Two gears in a small servo run loose on a fixed steel pin, and this part anchors the pin's lower end in a plastic deck.
- Pin: hardened and ground, 2.00 mm, 16 mm long. It must stay put when the cover is lifted off.
- Deck: glass-filled nylon, 2.1 mm thick, with a moulded hole of 4.36 mm that has a lead-in over its top 0.3 mm. The wall of the motor's cradle, 1.4 mm thick, crosses under the hole, level with the deck's underside. The part goes in from above and may not come out below the deck.
- The lower gear rests on it and turns at up to 3,400 rpm. The gear's end face is about 3.5 mm across and must sit 0.3 mm above the deck; its wheel, 16 mm across, begins 0.1 mm higher.
- Side load from the pin: about 120 N at stall.
- Grease is present. 100,000 a year.

Pressed straight into the deck, the 2 mm pin would bear on the nylon with 120 / (2 × 2.1) = 29 MPa. A brass bush of 4.4 mm goes 2 mm deep. Less the lead-ins of bush and hole, 0.3 mm each, it bears over 1.4 mm, 120 / (4.4 × 1.4) = 19 MPa on average, and it gives the gear a metal face to run on.

I turn it from free-cutting C360, complete in one chucking. The outside is 0.04 mm over the hole and knurled, with a lead-in at the lower end. A flange 5 mm across and 0.3 mm thick stops it on the deck and sets the gear's height. Total length is 2.3 mm, so the lower end stays 0.1 mm inside the deck.

The bore is reamed to 1.99 mm, a 0.01 mm press on the pin, with a small chamfer at the upper mouth to start it. The pin is pressed into the bush first, and the two go into the deck together.

The model, in build123d:

```python
"""Deck bush."""

from build123d import *

LEAD_IN = 0.3
PIN_GRIP = 0.01
MIDDLE_PIN_D = 2
BUSH_D = 4.4
BUSH_L = 2.3
BUSH_FLANGE_D = 5
BUSH_FLANGE_T = 0.3


def turned(*points):
    """The half section (radius, height) of a round piece."""
    with BuildSketch(Plane.XZ) as half:
        with BuildLine():
            Polyline(*points, close=True)
        make_face()
    return half.sketch


def bush_profile():
    """A bush from its leading end to its thrust face: (diameter, height). Its knurl is drawn smooth"""
    shoulder = BUSH_L - BUSH_FLANGE_T
    return [(BUSH_D - LEAD_IN, 0), (BUSH_D, LEAD_IN), (BUSH_D, shoulder), (BUSH_FLANGE_D, shoulder), (BUSH_FLANGE_D, BUSH_L)]


DECK_BUSH_BORE = MIDDLE_PIN_D - PIN_GRIP
bore = DECK_BUSH_BORE

with BuildPart() as part:
    mouth = [(bore / 2 + LEAD_IN / 2, BUSH_L), (bore / 2, BUSH_L - LEAD_IN / 2), (bore / 2, 0)]
    revolve(turned(*[(d / 2, z) for d, z in bush_profile()], *mouth), Axis.Z)

result = part.part
```
